A weather drone carries its muffler on the roof, and the muffler's blunt front face needs a fairing. We need 50 a year.

- The muffler's front face is a flat disc 44 mm across, with its centre 26 mm above the roof. Measure from this face.
- It reaches 200 °C and shakes on rubber mounts. Keep at least 4 mm of air to it.
- The roof is flat laminate, 1 mm thick. It has two 3.4 mm holes under the muffler's axis, 15 and 39 mm ahead of the face.
- Nothing may stand out below the roof, where a seal slides past.
- Up to 80 mm of roof ahead of the face is free.
- Airflow is 32 m/s, with heavy rain and salt spray. The air load is about 2 N.

The fairing must hide a 44 mm disc without touching it. I make it 51 mm wide and 52 mm high at the rear, and end it 5 mm ahead of the muffler, because nylon would melt against 200 °C. From there it narrows over 52 mm to a small nose.

Fifty double-curved shells a year suit printing in PA12, with a 1.3 mm wall and an open rear. Screws would need nuts or heads under the roof, so it is bonded. Two strips, each 8 mm long and 1.3 mm thick, cross the open underside and give about 700 mm² of glue area, ample for 2 N. A 3 mm peg on each strip finds its hole in the roof. The pegs are 0.8 mm long, so they end above the roof's underside.

CAD program (build123d, mm):

```python
"""Exhaust fairing. Two pegs place it on the roof. It is bonded, so that nothing stands out below the roof, where a seal slides past.

It is drawn in the aircraft's place: x to the right, y forward, z up, and a station is -y. The muffler's front face is at station 363,
its axis at x = 26, z = 264, and the roof's top at z = 238.
"""

import math
from build123d import *

UP = (0, 0, 1)
ADD = Mode.ADD
CUT = Mode.SUBTRACT
HANGS = (Align.CENTER, Align.CENTER, Align.MAX)
BOND = 0.2
WALL = 1.3
BODY_W = 195
BODY_H, SKIN = 235, 1
RUNNER_T = 3
HALF, BELLY, BACK = BODY_W / 2, RUNNER_T, RUNNER_T + BODY_H
EXHAUST_X = 26
HOOD_FOOT_S, HOOD_FOOT_W, HOOD_PEG = (324, 348), 8, 3  # the strips by which the fairing is bonded on
HOOD_ROWS = [(306, 3, 241), (309, 11, 252), (316, 17, 265), (330, 22, 279), (344, 24.5, 287), (358, 25.5, 290)]  # station, half width, top; 5 of air part it from the hot, shaking can


def spot(x, station, z):
    return Vector(x, -station, z)


def seat(x, station, z, way, x_dir=None):
    """A place whose z axis points along way: out of a screw's head, or along a unit's axis."""
    return Plane(spot(x, station, z), x_dir=x_dir, z_dir=way).location


def across(station):
    """Sketch plane with x and z as its axes; it extrudes aft."""
    return Plane.XZ.offset(station)


def block(x0, x1, s0, s1, z0, z1, mode=ADD):
    with Locations(spot((x0 + x1) / 2, (s0 + s1) / 2, (z0 + z1) / 2)):
        Box(abs(x1 - x0), s1 - s0, z1 - z0, mode=mode)


def posts(seats, d, depth, mode=ADD):
    """Round posts that run down from their seats."""
    with Locations(*seats):
        Cylinder(d / 2, depth, align=HANGS, mode=mode)


def rounded(station, half, z0, z1, low, high=None, x=0):
    """A cross-section of the body: a rectangle with its lower and its upper corners rounded."""
    with BuildSketch(across(station)) as sketch:
        with Locations((x, (z0 + z1) / 2)):
            Rectangle(2 * half, z1 - z0)
        fillet(sketch.vertices().group_by(Axis.Y)[0], low)
        fillet(sketch.vertices().group_by(Axis.Y)[-1], high or low)
    return sketch.sketch.face()


def lofted(rows, x=0):
    with BuildPart() as part:
        loft([rounded(*row, x=x) for row in rows])
    return part.part


def room(rows, wall, front, rear):
    """The rows of the hollow inside a lofted shell; front and rear move its ends."""
    inner = []
    for k, (s, half, z0, z1, *radii) in enumerate(rows):
        a, b = rows[max(k - 1, 0)], rows[min(k + 1, len(rows) - 1)]
        side, low, high = (wall * math.hypot(1, (b[i] - a[i]) / (b[0] - a[0])) for i in (1, 2, 3))
        s += front if k == 0 else rear if k == len(rows) - 1 else 0
        inner.append((s, half - side, z0 + low, z1 - high, *(max(r - side, 1) for r in radii)))
    return inner


HOOD_PEGS = [seat(EXHAUST_X, s, BACK, UP) for s in HOOD_FOOT_S]

rows = [(s, half, BACK - 12, top, 1.5, min(half - 0.5, top - BACK + 6)) for s, half, top in HOOD_ROWS]
with BuildPart() as hollow:
    add(lofted(room(rows[1:], WALL, 0.5, 0.5), EXHAUST_X))
    for station in HOOD_FOOT_S:
        block(-HALF, HALF, station - HOOD_FOOT_W / 2, station + HOOD_FOOT_W / 2, BELLY, BACK + WALL, CUT)
with BuildPart() as hood:
    add(lofted(rows, EXHAUST_X))
    add(hollow.part, mode=CUT)
    split(bisect_by=Plane.XY.offset(BACK), keep=Keep.TOP)
    posts(HOOD_PEGS, HOOD_PEG, SKIN - BOND)

result = hood.part
```
